Each aileron of a survey drone is moved by a pushrod through a lever on its underside. Take the hinge line as datum, with x aft; it lies 10 mm inside the aileron's surface. The foam behind it is flat, and the lever may stand on it between x = 5 and 45. The rod comes from a servo arm 22 mm long, whose axis lies 55 mm ahead and level with the hinge line, and ends in a fork for a 3 mm thick eye, with a 2 mm pin in a brass bush 3 mm outside. The servo holds 0.5 N·m continuously and 0.75 N·m at its peak, so the arm's end gives up to 34 N square to the arm. The aileron swings 20° each way and needs 0.54 N·m at full deflection; we want half as much again in hand. The servo's arm may swing 45° each way. Outdoor use, 80 a year.

The height follows from the torque. The hinge needs 0.54 × 1.5 = 0.81 N·m from a servo that holds 0.5 N·m on a 22 mm arm, so the lever must be 36 mm. With the hinge 10 mm deep, the eye stands 26 mm above the surface. The rod slopes, as the eye stands 14 mm further out than the arm's end, so for 20° of aileron the servo's arm swings 36° aft or 33° forward, within its travel. I set the eye straight over the hinge line, so both directions move nearly alike.

PA12 powder printing gives blade, base and pegs in one piece without a mould. The blade is 3 mm thick to suit the fork and leans back from the eye to a 26 mm long root. With the servo's arm 36° aft, its end pushes 36° inward while the rod slopes 16° outward, so the rod carries 34 / cos 52° = 55 N: 45 N along the base and 33 N square to it. Together they act almost square to the leaning blade, which is worst loaded 12 mm from the eye: there it is 11.6 mm wide and sees 55 × 12 × 6 / (3 × 11.6²) = 10 MPa, still little for PA12. The eye is bored to 3.2 mm, so the bush can be bonded in.

Foam is the weak neighbour. A base of 32 × 20 mm spreads the bond, and two 4 mm pegs, 18 mm apart and 6 mm long, reach into the foam against tipping and sliding.

The model, in FreeCAD:

```python
"""Aileron horn."""

import FreeCAD as App
import Part
from FreeCAD import Vector

GLUE = 0.1  # bond line
BLADE_THICK = 3
AILERON_EYE = 26
HORN_BASE, HORN_PEGS, HORN_PEG, HORN_BUSH = (7, 39, 20, 1.5), (14, 32), (4, 6), (3, 2.05)


def oblong(x, y, thick, radius):
    """A plate on z = 0, with rounded corners."""
    plate = Part.makeBox(x[1] - x[0], y[1] - y[0], thick, Vector(x[0], y[0], 0))
    corners = [e for e in plate.Edges if abs(e.Vertexes[0].Z - e.Vertexes[1].Z) > thick / 2]
    return plate.makeFillet(radius, corners)


def horn(eye):
    """Stands on z = 0, the aileron's underside, with z pointing out of it; the eye is over the hinge line, which lies at x = 0, z = -10."""
    x0, x1, width, thick = HORN_BASE
    base = oblong((x0, x1), (-width / 2, width / 2), thick, 3)

    y = -BLADE_THICK / 2
    points = [Vector(x0, y, 1), Vector(x1 - 6, y, 1), Vector(2, y, eye + 2.2), Vector(-2, y, eye - 2.2)]
    blade = Part.Face(Part.makePolygon(points + points[:1])).extrude(Vector(0, BLADE_THICK, 0))
    centre, along = Vector(0, y, eye), Vector(0, 1, 0)
    blade = blade.fuse(Part.makeCylinder(3.4, BLADE_THICK, centre, along))
    blade = blade.cut(Part.makeCylinder(HORN_BUSH[0] / 2 + GLUE, BLADE_THICK, centre, along))
    blade = blade.removeSplitter()

    pegs = [Part.makeCylinder(HORN_PEG[0] / 2, HORN_PEG[1], Vector(x, 0, -HORN_PEG[1])) for x in HORN_PEGS]
    piece = base.multiFuse([blade] + pegs).removeSplitter()
    tips = [e for e in piece.Edges if abs(e.CenterOfMass.z + HORN_PEG[1]) < 0.01]
    return piece.makeChamfer(0.5, tips)


result = horn(AILERON_EYE)
Part.show(result)
```
